The neck of an air-cooled robot welding torch carries current, shielding gas and the wire's liner from the torch's socket to the gas diffuser. Take its rear end as datum.

A brass collar with a 14.1 mm bore is soldered over the first 31 mm, and a clamping nut needs the neck straight to 38 mm. The front face lies 159 mm ahead and 38 mm aside, and points 30° off the rear axis. There the diffuser's 14 mm shoulder seats on the neck; its M10 thread, 10 mm long, starts 3 mm inside. An insulating sleeve, 14 mm inside, covers the rest.

A 3.4 mm liner runs through, with gas flowing round it. Current is 350 A at 35% arc time, and heat comes back from the arc. 1,200 a year, plus spares.

Current, heat and gas can share one thick copper tube: copper carries the current with little loss and draws heat away from the tip. The tube is 14 mm outside, to suit collar and sleeve, with a 3 mm wall.

At 35% arc time, 350 A heats like 207 A. The thinnest section is at the thread, π/4 × (14² − 10²) = 75 mm², so the load there is 2.7 A/mm².

The 8 mm bore leaves more than 2 mm round the liner for gas. It is also close to the core size for M10, so the front end is only opened to 8.5 mm and tapped, 15.5 mm deep.

One bend of 30° at 80 mm radius joins a 72 mm straight and a 54 mm one. That is nearly six diameters, gentle enough for the thick tube to stay round and for the wire to feed without dragging.

The model, in CadQuery:

```python
"""Torch neck."""

import math

import cadquery as cq

NECK_STRAIGHT = 72
NECK_RADIUS = 80
NECK_ANGLE = 30
NECK_END = 54
NECK_D, NECK_WALL = 14, 3  # the conductor inside the sleeve
NECK_THREAD = 15.5


def bow(angle):
    """The point (x, z) of the neck's bend after so many degrees."""
    a = math.radians(angle)
    return NECK_RADIUS * (1 - math.cos(a)), NECK_STRAIGHT + NECK_RADIUS * math.sin(a)


def swan_neck(bore, d):
    """A tube along the neck's centre line."""
    path = (
        cq.Workplane("XZ")
        .lineTo(0, NECK_STRAIGHT)
        .threePointArc(bow(NECK_ANGLE / 2), bow(NECK_ANGLE))
        .polarLine(NECK_END, 90 - NECK_ANGLE)
    )
    return cq.Workplane("XY").circle(d / 2).circle(bore / 2).sweep(path)


slope = math.radians(NECK_ANGLE)
along = (math.sin(slope), 0, math.cos(slope))
bend_x, bend_z = bow(NECK_ANGLE)
NECK_TIP = cq.Plane(
    origin=(bend_x + NECK_END * along[0], 0, bend_z + NECK_END * along[2]),
    xDir=(math.cos(slope), 0, -math.sin(slope)),
    normal=along,
)

thread = cq.Workplane(NECK_TIP).workplane(offset=-NECK_THREAD).circle(10 / 2).extrude(NECK_THREAD + 1)

result = swan_neck(NECK_D - 2 * NECK_WALL, NECK_D).cut(thread)
```
